In a robot arm's largest joints, this piece takes the torque from the gear to the next link: 107 N m at peak, with up to 107 N m of tilt. All distances are from the front face of the crossed roller bearing (40 × 65 × 10) that carries it.

Behind, at 14 mm, it meets the gear cup's boss, 3 mm thick with a 20 mm bore and twelve M4 screws on a 31 mm circle. In front, the fixed housing reaches out to 3.5 mm, and its ring nut reaches in to 54 mm diameter. The next link has a 76 mm bore and seats at 11 mm. Some links are held from the side, by eight M3 screws 7.5 mm out; others from the front, by eight M4 screws and a 3 mm dowel on a 53 mm circle. One piece must serve both. A 12 mm cable tube is fixed in its centre and turns with it. Yearly need: 2,000.

It is round and full of threads, so I turn it from 7075-T6, which holds small threads well, and drill it afterwards.

The disc is 75.96 mm across to fit the link's bore. It starts 4 mm out, which leaves 0.5 mm to the fixed housing. A 50 mm shoulder behind it rests on the bearing's inner ring and stays 2 mm clear of the ring nut. The journal is 40.01 mm, a light press fit, and ends in a 39 mm length for a fine-threaded lock nut, with a relief groove before it.

Twelve M4 threads hold the gear cup by friction: 12 × 6.0 kN × 0.15 × 15.5 mm = 167 N m, against 107. The M4 threads for the link pass through the 7 mm disc, at angles midway between the radial M3 holes, so one flange suits both kinds of link.

The front is dished from 42 to 34 mm, which saves mass and gives the cables room.

The model, in build123d:

```python
"""Output flange L."""

from types import SimpleNamespace
from build123d import *

class Sizes(SimpleNamespace):
    __hash__ = object.__hash__


SLIP, PRESS, BOND = 0.04, 0.02, 0.06  # on diameter
EDGE, GAP = 0.3, 0.5
PITCH = {2: 0.4, 2.5: 0.45, 3: 0.5, 4: 0.7, 5: 0.8, 6: 1}
LARGE = Sizes(
    name="L", seat=76, band_at=7.5, band=7, side_screw=(3, 8),
    face=11, dish=(34, 42), link_pcd=53, link_screw=(4, 10), link_web=4,
    roller=(40, 65, 10), roller_pitch=52, roller_d=3.8, roller_kn=10.6, roller_grams=(93, 67), clamp_t=3.8,
    gear=25, ratio=100, rated=60, peak=107, speed=180, gear_pd=63.5, gear_od=69, gear_w=7.5, cup=10, gear_grams=(47, 38, 100),
    gear_screws=16, gear_screw=(2.5, 12), boss=40, boss_t=3, boss_bore=20, boss_pcd=31, boss_screw=(4, 10),
    motor=70, stack=10, coil=5, rim=2.5, air_gap_d=51, rotor_bore=40, motor_nm=0.75, motor_amps=12, peak_amps=21, motor_grams=(89, 96, 52), lead_r=30.5,
    cap_t=4.5, shaft=17, bearing="6803", bearing_od=26, tube=12, shrink=0.07, key=(3, 0.9), pin_at=23, coil_r=26, spring=Sizes(d=36.6, t=0.5, free=1.3, fitted=0.7, newtons=110),
    washer=Sizes(t=0.35, free=2.2),
    post_pcd=64, post_h=8, board=70, bus_x=6, bus_y=15, bus_pins=(8, 8), coax_x=(17, -9.5), head_angles=(35, -50), fuse=None, supply_amps=9.8)
MEDIUM = Sizes(
    name="M", seat=66, band_at=7, band=6, side_screw=(2.5, 6),
    face=10, dish=(26, 37), link_pcd=46, link_screw=(3, 8), link_web=3.5,
    roller=(30, 55, 10), roller_pitch=42.1, roller_d=3.8, roller_kn=8.36, roller_grams=(71, 49), clamp_t=3.3,
    gear=20, ratio=80, rated=30, peak=51, speed=225, gear_pd=50.8, gear_od=59, gear_w=6.5, cup=8, gear_grams=(52, 28, 62),
    gear_screws=16, gear_screw=(2, 10), boss=32, boss_t=2.5, boss_bore=15, boss_pcd=22.5, boss_screw=(3, 8),
    motor=60, stack=10, coil=4.5, rim=2.5, air_gap_d=43, rotor_bore=33, motor_nm=0.5, motor_amps=8, peak_amps=14, motor_grams=(68, 62, 39), lead_r=25.5,
    cap_t=4, shaft=15, bearing="6802", bearing_od=24, tube=10, shrink=0.06, key=(3, 0.9), pin_at=20, coil_r=22, spring=Sizes(d=31.7, t=0.4, free=1.1, fitted=0.6, newtons=80),
    washer=Sizes(t=0.35, free=2),
    post_pcd=54, post_h=8, board=59, bus_x=3, bus_y=13, bus_pins=(8, 6), coax_x=(9, -8.5), head_angles=(60, -60), fuse=7, supply_amps=6.5)
SMALL = Sizes(
    name="S", seat=53, band_at=6, band=5, side_screw=(2, 6),
    face=9, dish=(19, 29), link_pcd=37, link_screw=(2.5, 8), link_web=3,
    roller=(25, 41, 8), roller_pitch=32.7, roller_d=3, roller_kn=3.83, roller_grams=(29, 21), clamp_t=2.5,
    gear=17, ratio=80, rated=10, peak=29, speed=225, gear_pd=43.2, gear_od=47.2, gear_w=5.5, cup=7.5, gear_grams=(16, 18, 38),
    gear_screws=12, gear_screw=(2, 10), boss=27, boss_t=2, boss_bore=11, boss_pcd=18.5, boss_screw=(2.5, 8),
    motor=48, stack=8, coil=4, rim=1.8, air_gap_d=34, rotor_bore=25, motor_nm=0.22, motor_amps=4, peak_amps=9, motor_grams=(36, 37, 21), lead_r=20,
    cap_t=3.5, shaft=12, bearing="6801", bearing_od=21, tube=8, shrink=0.05, key=(2.5, 0.6), pin_at=None, coil_r=20,
    washer=Sizes(t=0.3, free=2),
    post_pcd=40, post_h=6, board=45, bus_x=1.5, bus_y=11.3, bus_pins=(4, 4), coax_x=(6.5, -6.5), head_angles=(-62, -62), fuse=5, supply_amps=2.9)
RING_SCREWS, RING_FIRST, BOSS_SCREWS = 8, 22.5, 12
NOSE = 3.5
SEAL_HUB = 2.2
TAIL_PILOT = 1
WASHER_H = 1.4
BEARING_W = 5
SEAL_W = 3
STAR_T = 2
STAR_HUB_L = 6
LINING_T = 0.5
DISC_BRAKE_T = 9.5
BRAKE_WEB = 1.8
PLATE_T = 6
SENSOR_GAP = 2.6
CODE_T = 1
CODE_PLAY = 1
CODE_HUB = 4
DOWEL = 3
DOWEL_ANGLE = 180
TUBE_TOP = -3
for s in (LARGE, MEDIUM, SMALL):
    s.nut, s.clamp_thread, s.ring_face = s.roller[1] + 2, s.roller[0] - 1, round(s.roller_pitch - 2.5)
    s.rear = s.seat - 2
    s.seal_bore = s.rear + 0.2
    s.cup_room = round(s.gear_pd + 1.8)
    s.collar = s.shaft + 2.5
    s.output_code, s.motor_code = s.tube + 13, s.tube + 24
    s.z_boss = -s.roller[2] - s.clamp_t - 0.2
    s.z_gear = s.z_boss - s.cup
    s.z_cap = s.z_gear - s.gear_w
    s.z_nose, s.z_skirt = s.z_gear + SEAL_HUB - SEAL_W, s.z_cap - s.cap_t
    s.z_front_bearing = s.z_cap - SEAL_W - 1 - WASHER_H
    s.z_stack = s.z_cap - s.cap_t - 1 - s.coil
    s.z_brake = s.z_stack - s.stack - 1
    s.z_star = s.z_brake - LINING_T - STAR_T
    s.z_pin = s.z_star - GAP
    s.z_collar = s.z_brake - (STAR_HUB_L if s.pin_at else GAP)
    s.z_rear_bearing = s.z_collar - (0 if s.pin_at else DISC_BRAKE_T - BEARING_W)
    s.z_back = s.z_rear_bearing - BEARING_W - (0 if s.pin_at else BRAKE_WEB)
    s.z_plate, s.z_end, s.z_board = s.z_back + PLATE_T, s.z_back + 1, s.z_back - s.post_h
    s.z_ring, s.z_tail = s.z_board + SENSOR_GAP, s.z_rear_bearing - BEARING_W - TAIL_PILOT
    s.z_tube, s.z_shaft_end, s.z_bush = s.z_ring + CODE_T / 2, s.z_ring + CODE_T + CODE_PLAY, s.z_ring + CODE_HUB + CODE_PLAY
OVER = Rot(180, 0, 0)


def steps(z, *rows):
    """Corners (radius, z) of a stepped face that runs down from z; a row is (diameter, z at its end), or a cone (diameter, z, diameter there)."""
    corners = []
    for d, end, *cone in rows:
        corners += [c for c in ((d / 2, z), ((cone or [d])[0] / 2, end)) if c not in corners]
        z = end
    return corners


def broken(corners, size=EDGE):
    """The same line with its square outside corners chamfered; the metal lies to its right."""
    out = corners[:1]
    for a, b, c in zip(corners, corners[1:], corners[2:]):
        u, v = Vector(*b) - Vector(*a), Vector(*c) - Vector(*b)
        if u.normalized().cross(v.normalized()).Z < -0.8 and min(u.length, v.length) > 2.2 * size and b[0]:
            out += [tuple(Vector(*b) - u.normalized() * size)[:2], tuple(Vector(*b) + v.normalized() * size)[:2]]
        else:
            out.append(b)
    return out + corners[-1:]


def turned(outside, inside, grooves=(), recesses=()):
    """Half section of a turned piece. Grooves outside and recesses inside are (diameter, z from, z to)."""
    return Sizes(outside=broken([inside[0], *outside, inside[-1]])[1:-1], inside=broken([outside[-1], *inside[::-1], outside[0]])[-2:0:-1], grooves=grooves, recesses=recesses)


def half_section(corners, at=Location()):
    return Face(Wire.make_polygon([(r, 0, z) for r, z in corners])).moved(at)


def spin(corners, at=Location(), mode=Mode.ADD):
    revolve(half_section(corners, at), Axis(at), mode=mode)


def spin_turned(t):
    spin(t.outside + t.inside[::-1])
    for d, a, b in t.grooves:
        spin([(d / 2, a), (d, a), (d, b), (d / 2, b)], mode=Mode.SUBTRACT)
    for d, a, b in t.recesses:
        spin([(0, a), (d / 2, a), (d / 2, b), (0, b)], mode=Mode.SUBTRACT)


def circle_of(pcd, z, count, first=0, way=Location()):
    """Places on a bolt circle; each Z points out of the work."""
    return [Rot(0, 0, first + 360 * i / count) * Pos(pcd / 2, 0, z) * way for i in range(count)]


def round_of(d, z, count=RING_SCREWS, first=0):
    return circle_of(d, z, count, first, Rot(0, 90, 0))


def plain(places, d, depth, **more):
    return Sizes(**{"places": places, "d": d, "depth": depth, "tap": 0, "sink": 0, "ream": 0, **more})


def reamed(places, d, depth):
    return plain(places, round(d - 0.2, 1), depth + 1, ream=d)


def tapped(places, m, length, pitch=None):
    pitch = pitch or PITCH[m]
    return plain(places, m - pitch, length + 3.6 * pitch, tap=m, pitch=pitch, tap_depth=length + 2 * pitch)


def drill(*patterns):
    for h in patterns:
        d = h.ream or h.d
        wall = steps(0, (h.tap, -h.tap_depth), (d, -h.depth)) if h.tap else steps(0.02, (h.sink + 0.04, (d - h.sink) / 2, d), (d, -h.depth)) if h.sink else steps(0, (d, -h.depth))
        for place in h.places:
            spin([(0, 0.2), (wall[0][0], 0.2), *wall, (0, -h.depth - 0.3 * d)], place, Mode.SUBTRACT)


def output_flange_section(s):
    """Its journal is pressed into the roller bearing and ends in the clamp nut's thread."""
    d, _, w = s.roller
    return turned(steps(s.face, (s.seat - SLIP, NOSE + GAP), (s.ring_face, 0), (d + PRESS / 2, 1.2 - w), (s.clamp_thread, s.z_boss), (s.boss_bore - PRESS, s.z_boss - s.boss_t)),
                  steps(s.face, (s.dish[1], 0.5, s.dish[0]), (s.tube + 3, -2, s.tube - 1), (s.tube - 1, TUBE_TOP), (s.tube + BOND, s.z_boss - s.boss_t)),
                  grooves=[(s.clamp_thread - 0.8, 1.2 - w, -w)])


def boss_screws(s, z):
    """At a friction of 0.15 they hold the flexspline to 167, 71 and 38 N m."""
    return circle_of(s.boss_pcd, z, BOSS_SCREWS, 0, OVER)


def output_flange_holes(s):
    rim = s.face - NOSE - GAP
    return (tapped(round_of(s.seat - SLIP, s.band_at), s.side_screw[0], s.side_screw[1] - 1.9),
            tapped(circle_of(s.link_pcd, s.face, RING_SCREWS, RING_FIRST), s.link_screw[0], rim),
            reamed(circle_of(s.link_pcd, s.face, 1, DOWEL_ANGLE), DOWEL - PRESS, rim),
            tapped(boss_screws(s, s.z_boss), s.boss_screw[0], s.boss_screw[1] - s.boss_t))


s = LARGE

with BuildPart() as flange:
    spin_turned(output_flange_section(s))
    drill(*output_flange_holes(s))

result = flange.part
```
